Job: keep hands out of one half of a stacker's mast, where a cable chain loops up and down behind the fork carriage. 400 a year.

Datum: the front face of the fixed mast plate, x toward the forks; y from the truck's centre, z from the floor. Two threaded M6 posts end at x 90, at y 119, z 110 and 1,349. The cable chain's front is at x 60 and its outer run begins at y 151. A lift chain runs inside y 50, and the lift cylinder fills the middle out to y 30. Between y 53 and 151 the moving carriage comes no nearer than x 99. Inside y 53 it reaches back to x 85, and its cheek runs at y 165 to 180, beside the inner mast, which begins at y 184. At its lowest, the mast's crosshead has its top at z 1,500 and is cut away from x 59 forward between y 23 and 155. Cover the opening from about z 100 to above that crosshead. A 200 N push at mid-height mustn't bring the guard onto the cable chain.

There are only two posts, 1,239 mm apart, so stiffness between them decides the shape. A flat 2 mm strip 88 wide would simply fold under 200 N. Bent into a channel with flanges 28 deep overall, it has about 18,700 mm⁴ and gives way by 200 × 1,239³/(48 × 210,000 × 18,700) = 2.0 mm. The flanges' edges stand at x 64, 4 mm ahead of the cable chain.

The channel is 88 wide, from y 60 to 148. That leaves 10 to the lift chain, 7 to the part of the carriage that reaches back beside it, and 3 to the cable chain's outer run. Its front face is at x 92, 7 behind the carriage and nearly 4 at the screw heads. It runs from z 90 to 1,520, 20 above the lowered crosshead.

It is 2 mm S355, laser-cut with two bends. Its 6.6 mm holes sit 15 off the middle, as the posts do, so a push also twists it: the clearance has to be tested.

It doesn't keep hands out altogether. Between its edge at y 148 and the inner mast at y 184, 36 mm stay open, enough for a flat hand, and the carriage's cheek runs through there. Below a raised carriage, 30 mm also stay open between the other edge at y 60 and the lift cylinder at y 30, and the part of the carriage that reaches back comes down through there. No fixed guard can close these paths, so two self-adhesive "no reaching in" signs, ISO 7010 P015, 50 across, are stuck on the guard's flat front after painting, centred at z 500 and 1,250. That leaves 700 between them, and the carriage is 576 high, so it can't hide both. The front is flat over 80, and film 0.1 thick takes nothing that matters from the 7 to the carriage. The signs only warn: both gaps stay open.

The part in build123d (millimetres):

```python
"""Plain guard. X starts at the posts' ends (the brief's x 90), Y at the guard's middle (the brief's y 104), Z at the floor."""

from functools import cache
from build123d import *

CLEAR = {3: 3.4, 4: 4.5, 5: 5.5, 6: 6.6, 8: 9, 10: 11, 12: 13.5, 16: 17.5}
GUARD_Y = 104
GUARD_W = 88
GUARD_Z = (90, 1520)
GUARD_T = 2
GUARD_FLANGE = 26
GUARD_POST_Y = 119
GUARD_SCREWS = {-1: [(-72, 114), (-GUARD_POST_Y, 952)], 1: [(GUARD_POST_Y, 110), (GUARD_POST_Y, 1349)]}
CUT = Mode.SUBTRACT
END_VIEW = Plane.YZ


def outline(corners):
    """A sketch through corners (u, v) or (u, v, radius)."""
    with BuildSketch() as sketch:
        Polygon(*[c[:2] for c in corners], align=None)
        for corner in corners:
            if len(corner) > 2:
                fillet(sketch.vertices().sort_by_distance((*corner[:2], 0))[0], corner[2])
    return sketch.sketch


def folded(path, t, r):
    """Section of bent sheet: one face follows the path, the metal lies to its left, inside radius r."""
    points = [Vector(*p) for p in path]
    ways = [(b - a).normalized() for a, b in zip(points, points[1:])]
    face, back = [], []
    for p, a, b in zip(points, ways[:1] + ways, ways + ways[-1:]):
        q = p + Vector(-a.Y - b.Y, a.X + b.X) * (t / (1 + a.dot(b)))
        turn = a.cross(b).Z
        face.append((p.X, p.Y, r + t * (turn > 0)) if abs(turn) > 1e-9 else (p.X, p.Y))
        back.append((q.X, q.Y, r + t * (turn < 0)) if abs(turn) > 1e-9 else (q.X, q.Y))
    return outline(face + back[::-1])


def pad(sketch, low, high, plane=Plane.XY, mode=Mode.ADD):
    """Extrudes a sketch between two heights over a plane."""
    extrude(plane.offset(low) * sketch, amount=high - low, dir=plane.z_dir, mode=mode)


def boss(d, low, high, spots=((0, 0),), plane=Plane.XY, mode=Mode.ADD):
    with Locations(*[plane.location * Pos(u, v, (low + high) / 2) for u, v in spots]):
        Cylinder(d / 2, abs(high - low), mode=mode)


def bore(d, low, high, spots=((0, 0),), plane=Plane.XY):
    boss(d, low, high, spots, plane, CUT)


def guard_channel(side):
    half = GUARD_W / 2
    pad(folded([(-GUARD_FLANGE, -half), (GUARD_T, -half), (GUARD_T, half), (-GUARD_FLANGE, half)], GUARD_T, GUARD_T), *GUARD_Z)
    bore(CLEAR[6], 0, GUARD_T, [(y - side * GUARD_Y, z) for y, z in GUARD_SCREWS[side]], END_VIEW)


@cache
def make_plain_guard():
    with BuildPart() as guard:  # signs against reaching in, 50 across, are stuck on its painted front at z 500 and 1250
        guard_channel(1)
    return guard.part


result = make_plain_guard()
```
